On the axle of a robot wheel, one piece must centre the wheel on its motor, carry a rocking disc and drive a slip ring. Heights are from the rotor's face, positive outward.

- Motor: 18 mm bore, 45 long, warm. Behind it a fixed hole, 11.5 across, runs to -51.
- Wheel plate: 8 thick, 25 mm bore. Its recess on the rotor side is 28.6 across and 2.3 deep, with a flat 12.8 from the axis. A quarter turn anticlockwise from the flat, seen from outside, the bore opens into a window 21 wide, and from its end a groove 5 wide and 2.2 deep takes the lead over the rotor's rim.
- Disc: 21 mm bore from 20 up, with screw heads hanging down to 26.85. It rocks 60° under a side pull of up to 200 N, and may sit 0.5 mm off along the axle. No grease.
- Slip ring: a shaft 5 across with flats 4 apart ends at -46. Its flat lead, 4.2 x 1.4, comes out of that end and must leave sideways between rotor and plate, fitted without cutting its plug.

Eight a year.

The fits in motor, plate and disc are round about one axis, so the piece is turned, and acetal runs dry and bears the motor's warmth. It is 75 mm long.

The pilot is 17.9 mm in the motor's bore and the seat 24.9 in the plate, each with 0.1 mm of play. Between them a collar, 28 x 2 mm, is held between rotor and plate. A milled flat on it takes the turning.

The journal is 20.75 mm and ends at 25, so it stays 1.85 mm short of the screw heads. It has no shoulder, and the disc can settle along it. About 4 mm bears: 200 / (20.75 x 4) = 2.4 MPa.

The tail thins to 10 mm, clear of the fixed hole, and ends in a fork 4.3 mm wide over the slip ring's flats. From the fork a 5 mm slot, open along the side toward the plate's window, runs up past the collar. The lead is laid in sideways, plug and all.

CAD program (FreeCAD, mm):

```python
"""Hub spigot. Its collar lies on the rotor's face at z = 0. It centres the wheel in the motor's bore and turns the slip ring by its fork. Its journal has no shoulder: the disc is free along it"""

import FreeCAD as App
import Part
from FreeCAD import Vector

MOTOR_L = 45
MOTOR_BORE = 18
SUPPORT_T = 6
RING_ROTOR_D = 5
RING_ROTOR_AF = 4
RING_ROTOR_OUT = 5
SPIGOT_FIT = 0.1  # of the turned spigot, in the motor's bore and in the motor plate's milled seat
SPIGOT_PILOT_L, SPIGOT_TAIL_D, SPIGOT_FORK_L, SPIGOT_CUP = 10, 10, 4, (15, 17)
COLLAR_D, COLLAR_T, COLLAR_RELIEF = 28, 2, (1, 0.3)  # it lies between rotor and motor plate, and its flat turns the spigot
SPIGOT_SLOT_TOP = 5.5  # where the slot for the slip ring's lead ends, over the rotor's face
JOURNAL_D, JOURNAL_L, JOURNAL_PLAY = 21, 5, 0.25  # the disc's milled bore, which runs on the spigot
RIM_W, PLATE_T = 46, 8
PLAY = 0.3  # in the fork, round the slip ring's shaft
LEAD_IN = 0.5
WINDOW_D = 25
GROOVE_W = 5
DISC_T = 6
SPIGOT_FORK = RING_ROTOR_OUT - SUPPORT_T - MOTOR_L  # the slip ring's rotor ends here, from the motor's face
SPIGOT_TIP, SPIGOT_TOP = SPIGOT_FORK - SPIGOT_FORK_L, (RIM_W - DISC_T) / 2 + JOURNAL_L
SPIGOT_SLOT_FLOOR, SPIGOT_FORK_W = RING_ROTOR_D / 2 + PLAY, RING_ROTOR_AF + PLAY


def spigot_outline():
    """Radius and height of the spigot's corners: from the tail's tip to the collar, and from the journal's end to the collar."""
    tail, pilot, seat, journal = SPIGOT_TAIL_D / 2, (MOTOR_BORE - SPIGOT_FIT) / 2, (WINDOW_D - SPIGOT_FIT) / 2, (JOURNAL_D - JOURNAL_PLAY) / 2
    return ([(tail - LEAD_IN, SPIGOT_TIP), (tail, SPIGOT_TIP + LEAD_IN), (tail, tail - pilot - SPIGOT_PILOT_L), (pilot, -SPIGOT_PILOT_L), (pilot, 0), (COLLAR_D / 2, 0)],
            [(journal - LEAD_IN, SPIGOT_TOP), (journal, SPIGOT_TOP - LEAD_IN), (journal, PLATE_T + seat - journal), (seat, PLATE_T), (seat, COLLAR_T), (COLLAR_D / 2, COLLAR_T)])


behind, ahead = spigot_outline()
pilot = behind[-2][0]
relief_l, relief_depth = COLLAR_RELIEF
relief = [(pilot, -relief_l), (pilot - relief_depth, -relief_l), (pilot - relief_depth, 0)]
corners = [(0, SPIGOT_TIP), *behind[:-2], *relief, behind[-1], *reversed(ahead), (0, SPIGOT_TOP), (0, SPIGOT_TIP)]
profile = Part.Face(Part.makePolygon([Vector(r, 0, z) for r, z in corners]))
spigot = profile.revolve(Vector(0, 0, 0), Vector(0, 0, 1), 360)

# the collar's flat
spigot = spigot.cut(Part.makeBox(COLLAR_D, WINDOW_D, COLLAR_T, Vector(-COLLAR_D / 2, WINDOW_D / 2, 0)))

cup_d, cup_depth = SPIGOT_CUP
spigot = spigot.cut(Part.makeCylinder(cup_d / 2, cup_depth, Vector(0, 0, SPIGOT_TOP - cup_depth)))


def on_floor(y, z):
    """Point on the plane of the slot's floor."""
    return Vector(SPIGOT_SLOT_FLOOR, y, z)


# the fork, and above it a slot into which the lead is laid from the side
half, groove_r = SPIGOT_FORK_W / 2, GROOVE_W / 2
low, high = SPIGOT_FORK + groove_r, SPIGOT_SLOT_TOP - groove_r
fork = Part.Face(Part.makePolygon([
    on_floor(-half - LEAD_IN, SPIGOT_TIP),
    on_floor(half + LEAD_IN, SPIGOT_TIP),
    on_floor(half, SPIGOT_TIP + LEAD_IN),
    on_floor(half, low),
    on_floor(-half, low),
    on_floor(-half, SPIGOT_TIP + LEAD_IN),
    on_floor(-half - LEAD_IN, SPIGOT_TIP),
]))
slot = Part.Face(Part.Wire([
    Part.Arc(on_floor(-groove_r, low), on_floor(0, SPIGOT_FORK), on_floor(groove_r, low)).toShape(),
    Part.LineSegment(on_floor(groove_r, low), on_floor(groove_r, high)).toShape(),
    Part.Arc(on_floor(groove_r, high), on_floor(0, SPIGOT_SLOT_TOP), on_floor(-groove_r, high)).toShape(),
    Part.LineSegment(on_floor(-groove_r, high), on_floor(-groove_r, low)).toShape(),
]))
sideways = Vector(-COLLAR_D, 0, 0)
opening = fork.extrude(sideways).fuse(slot.extrude(sideways)).removeSplitter()

result = spigot.cut(opening).removeSplitter()
Part.show(result)
```
